Behind the motor of a robot joint, this part carries the rear shaft bearing (37 × 7 mm, from 2 mm below to 5 mm above the housing's end face), which also takes the gear's thrust both ways. The housing centres it in an 85.06 mm bore and has M3 threads at 48.5 mm radius, ±45°, ±90° and ±135° from the side where a 3.7 mm wire bundle rises, 46.5 mm off the axis; on that side a 12 × 32 mm heat-conducting block with two M3 threads, 35 mm out and 13 mm to each side, brings in 3.5 W, and opposite, 31 mm out, a hardened bush 10 mm across and 10 mm long guides a brake pin that takes 90 N sideways. Motor windings end 3 mm below the face, the spinning clutch starts 7 mm above it, save for its 30 mm hub, which runs down to the bearing, and the yearly need is 15,000.

Bearing and motor must run on one axis, so the bearing seat, the 85.02 mm pilot and the face that lies on the housing are all turned from the same side in one holding. 6061 carries the block's heat to the housing and machines well; it stays bare.

The plate is 105 mm across and 6.5 mm thick, which keeps 0.5 mm to the clutch. The pilot adds 2 mm below, 1 mm clear of the windings, and gives the brake pin's bush 8.4 mm of grip. The bearing is bonded into a 37.02 mm seat under a shoulder with a 34 mm opening, so it takes thrust in both directions.

A flat milled 42 mm from the axis lets the wires pass with over 2 mm to spare. The heat block's screws come from below with countersunk heads, since the windings leave no room for raised ones.

The model, in FreeCAD:

```python
"""Large end plate. The housing's end face lies at z = 15, and the wires rise on the +x side."""

import math
import FreeCAD as App
import Part
from FreeCAD import Vector

SPIGOT_PLAY = 0.04
BOND = 0.06  # glue gap on the diameter
LEAD_IN = 0.3
DOWEL_GRIP = 0.02
CLEARANCE = {2: 2.4, 2.5: 2.9, 3: 3.4, 4: 4.5, 6: 6.6, 8: 8.5}
SUNK_HEAD = 2.24  # ISO 10642: head over thread diameter
motor_d = 85
bearing_d, bearing_w = 37, 7
guide_d = 10
top, pilot_h, plate_t = 15, 2, 6.5
post_r, post_angles = 48.5, (45, -45, 135, -135)
pin_r, pin_angle = 31, 180
notch = 42
HEAT_BLOCK_X = 35
HEAT_BLOCK_SCREWS = 13
rear_z = top - pilot_h
plate_z = top + plate_t
plate_r = post_r + 4
plate_angles = (90, -90)


def polar(r, angle, z=0):
    return Vector(r * math.cos(math.radians(angle)), r * math.sin(math.radians(angle)), z)


def make_turned(profile):
    """A turned piece from the corners (diameter, z) of its half section."""
    points = [Vector(d / 2, 0, z) for d, z in profile]
    face = Part.Face(Part.makePolygon(points + points[:1]))
    return face.revolve(Vector(0, 0, 0), Vector(0, 0, 1), 360)


def countersunk_hole(d, depth=4.5):
    """For an ISO 10642 head that lies flush at z = 0."""
    head = SUNK_HEAD * d
    return make_turned([(0, -depth), (CLEARANCE[d], -depth), (CLEARANCE[d], (CLEARANCE[d] - head) / 2), (head + 0.4, 0.2), (0, 0.2)])


def through_hole(d, position):
    return Part.makeCylinder(d / 2, plate_z - rear_z + 2, Vector(position.x, position.y, rear_z - 1))


pilot = motor_d + BOND - SPIGOT_PLAY
seat = bearing_d + 0.02  # bonded, so that this bearing takes the wave generator's thrust both ways
plate = make_turned([
    (seat, rear_z + LEAD_IN), (seat + 2 * LEAD_IN, rear_z),
    (pilot - 2 * LEAD_IN, rear_z), (pilot, rear_z + LEAD_IN),
    (pilot, top),
    (2 * (plate_r - LEAD_IN), top), (2 * plate_r, top + LEAD_IN),
    (2 * plate_r, plate_z - LEAD_IN), (2 * (plate_r - LEAD_IN), plate_z),
    (bearing_d - 3, plate_z), (bearing_d - 3, rear_z + bearing_w), (seat, rear_z + bearing_w)])

# the wires pass this flat
plate = plate.cut(Part.makeBox(20, 2 * plate_r + 10, plate_z - rear_z + 2, Vector(notch, -plate_r - 5, rear_z - 1)))

holes = [through_hole(CLEARANCE[3], polar(post_r, a)) for a in post_angles + plate_angles]
holes.append(through_hole(guide_d - DOWEL_GRIP, polar(pin_r, pin_angle)))  # for the brake pin's guide

# heat block screws: their heads, under the end plate
for side in (1, -1):
    hole = countersunk_hole(3, plate_z - rear_z)
    hole.Placement = App.Placement(Vector(HEAT_BLOCK_X, side * HEAT_BLOCK_SCREWS, rear_z), App.Rotation(Vector(1, 0, 0), 180))
    holes.append(hole)

for hole in holes:
    plate = plate.cut(hole)

result = plate
Part.show(result)
```
